The left flank of a crawler's hood keeps rubbish off the hoses beneath and carries only knocks and its own weight. With x forward from the midpoint between the lifting lugs, y left from the centre line and z up from the floor, it meets a rolled top whose underside is an arc of 2,130 mm radius with its crown at x = −223, z = 376, a nose whose corner face lies on x + y = 511, and a shoulder panel at the rear whose edge runs from x = −187, z = 376 forward to x = −146, z = 331 and back to x = −192, z = 285. The track's treads pass below, up to z = 235 at x = −8, 9 mm lower over the wheels at x = −248 and 232, and out to y = 252, the lifting lugs' inner faces stand at y = 256, and 100 are made a year for wet, rough use.

A flat flank of this length, about 485 mm, would drum and dent, so two folds along it make it stiff in thin sheet. DC01 of 1.52 mm folds and TIG-welds well.

From below, a short upright skirt stands at y = 218, over the track. Its lower edge rises like the crease and stays 4 mm or more above the treads. Ahead of x = 273 it runs down to z = 225 at the nose, where the treads already curve down round their wheel, 14 mm away. A fold of 36 degrees then turns the sheet outward to a crease near y = 242, 14 mm inside the lifting lugs. There it folds by 59 degrees and leans inward at 23 degrees up to the top panel. Both bends have a 2 mm inside radius. The crease rises toward the nose by 1.1 degrees.

The ends are cut to the neighbours: the front to the nose's corner face, the rear back to the shoulder, and the upper edge to the arc. The blank is laser-cut with those edges and folded. After welding, the seams are ground flush, the free edges are brushed round, and the hood is painted.

CAD program (build123d, mm):

```python
"""Hood side left."""

import functools
import math
from build123d import *

GAUGE_16 = 1.52
SIDES = (1, -1)  # left, right
HOOD_T = GAUGE_16
HOOD_BEND = 2
HOOD_CROWN, HOOD_CROWN_R = (-223, 376), 2130  # underside of the rolled top
HOOD_RAKE = 1.1  # crease and skirt rise toward the nose
CREASE, UNDERCUT, SKIRT_Z, HOOD_LEAN = (242, 289), (218, 256), 240, 23  # y and z at x = 0; lean of the upper sides
NOSE_X, NOSE_Z, NOSE_LEAN, NOSE_CORNER, CHIN_X = 351, 195, 10, 511, (273, 322)  # the corner facets lie on x + y = NOSE_CORNER
SHOULDER_X, NOTCH, SHOULDER_TIP_X, SKIRT_END_X = -187, (-146, 331), -192, -146
TAIL_X, TAIL_HALF, TAIL_Z, TAIL_LEAN, TAIL_KNEE_Z, TAIL_HEEL_X, TAIL_WEB_X = -367, 130, 308, 30, 316, -323, -213
RECESS_FRONT, RECESS_SLOPE, RECESS_HALF, RECESS_BACK_X, RECESS_BACK_LEAN = (341, 259), 13.4, 100, 148, 23


def sin(angle):
    return math.sin(math.radians(angle))


def cos(angle):
    return math.cos(math.radians(angle))


def tan(angle):
    return math.tan(math.radians(angle))


def outline(*corners):
    """A face through the corners (u, v), or (u, v, r) where a corner is rounded."""
    with BuildSketch(mode=Mode.PRIVATE) as face:
        area = sum(a[0] * b[1] - a[1] * b[0] for a, b in zip(corners, corners[1:] + corners[:1]))
        Polygon(*[c[:2] for c in (corners if area > 0 else corners[::-1])], align=None)
        for u, v, r in (c for c in corners if len(c) == 3):
            fillet(face.vertices().sort_by_distance((u, v, 0))[0], r)
    return face.sketch


def symmetric(*half):
    """An outline from its half at u > 0."""
    return outline(*half, *[(-u, *rest) for u, *rest in half[::-1]])


def crown_z(x):
    return HOOD_CROWN[1] - HOOD_CROWN_R + math.sqrt(HOOD_CROWN_R ** 2 - (x - HOOD_CROWN[0]) ** 2)


def raked(x, z):
    """The point at x on the raked line that has height z at x = 0."""
    return x, z + x * tan(HOOD_RAKE)


def nose_x(z):
    return NOSE_X - (z - NOSE_Z) * tan(NOSE_LEAN)


def tail_x(z):
    return TAIL_X + (crown_z(TAIL_X) - z) * tan(TAIL_LEAN)


def tail_y(z):
    return TAIL_HALF + (HOOD_CROWN[1] - z) * tan(HOOD_LEAN)


@functools.cache
def hood_form():
    """The hood as one solid. Each panel is a sheet laid on its faces."""
    low, high, far, r = 150, 400, 500, HOOD_BEND
    tip = raked(SHOULDER_TIP_X, CREASE[1])
    slope = (SHOULDER_X - NOTCH[0]) / (crown_z(SHOULDER_X) - NOTCH[1])
    with BuildPart() as tail:
        side_view = outline((tail_x(high), high), (tail_x(TAIL_KNEE_Z), TAIL_KNEE_Z), (TAIL_HEEL_X, TAIL_Z), (TAIL_WEB_X, TAIL_Z), tip, (0, TAIL_Z), (0, high))
        extrude(Plane.XZ * side_view, amount=far, both=True)
        extrude(Plane.YZ * symmetric((tail_y(low), low), (tail_y(high), high)), amount=far, both=True, mode=Mode.INTERSECT)
    with BuildPart() as recess:
        floor = Plane((RECESS_FRONT[0], 0, RECESS_FRONT[1]), x_dir=(0, 1, 0), z_dir=(cos(RECESS_SLOPE), 0, -sin(RECESS_SLOPE)))
        extrude(floor * symmetric((RECESS_HALF, 0, r), (RECESS_HALF + 60, 60)), amount=far / 2, both=True)
        split(bisect_by=RECESS_BACK, keep=Keep.TOP)
    with BuildPart() as form:
        extrude(Plane.XZ * outline((-far, low), (nose_x(low), low), (nose_x(high), high), (-far, high)), amount=far / 2, both=True)
        for side in SIDES:
            split(bisect_by=Plane((NOSE_CORNER, 0, 0), z_dir=(1, side, 0)), keep=Keep.BOTTOM)
        fillet([e for e in form.edges() if e.center().X > CHIN_X[1] and low + 1 < e.center().Z < high - 1], r)
        section = symmetric((UNDERCUT[0], low), (*UNDERCUT, r), (*CREASE, r + HOOD_T), (CREASE[0] - (high - CREASE[1]) * tan(HOOD_LEAN), high))
        extrude(Plane((0, 0, 0), x_dir=(0, 1, 0), z_dir=(cos(HOOD_RAKE), 0, sin(HOOD_RAKE))) * section, amount=far, both=True, mode=Mode.INTERSECT)
        side_view = outline((NOTCH[0] + slope * (high - NOTCH[1]), high), (*NOTCH, r + HOOD_T), tip, raked(SKIRT_END_X, SKIRT_Z), raked(CHIN_X[0], SKIRT_Z), (CHIN_X[1], NOSE_Z), (far, NOSE_Z), (far, high))
        extrude(Plane.XZ * side_view, amount=far, both=True, mode=Mode.INTERSECT)
        add(tail.part)
        with Locations((HOOD_CROWN[0], 0, HOOD_CROWN[1] - HOOD_CROWN_R)):
            Cylinder(HOOD_CROWN_R, 2 * far, rotation=(90, 0, 0), mode=Mode.INTERSECT)
        add(recess.part, mode=Mode.SUBTRACT)
    return form.part


def hood_skin(test):
    """The faces of the hood's form whose centre and normal pass the test, as one shell."""
    return Shell([f for f in hood_form().faces() if test(f.center(), f.normal_at())])


RECESS_BACK = Plane((RECESS_BACK_X, 0, RECESS_FRONT[1] + (RECESS_FRONT[0] - RECESS_BACK_X) * tan(RECESS_SLOPE)), x_dir=(0, 1, 0), z_dir=(cos(RECESS_BACK_LEAN), 0, sin(RECESS_BACK_LEAN)))

with BuildPart() as panel:
    add(Solid.thicken(hood_skin(lambda c, n: c.Y > 200 and n.Y > 0.75), -HOOD_T))

result = panel.part
```
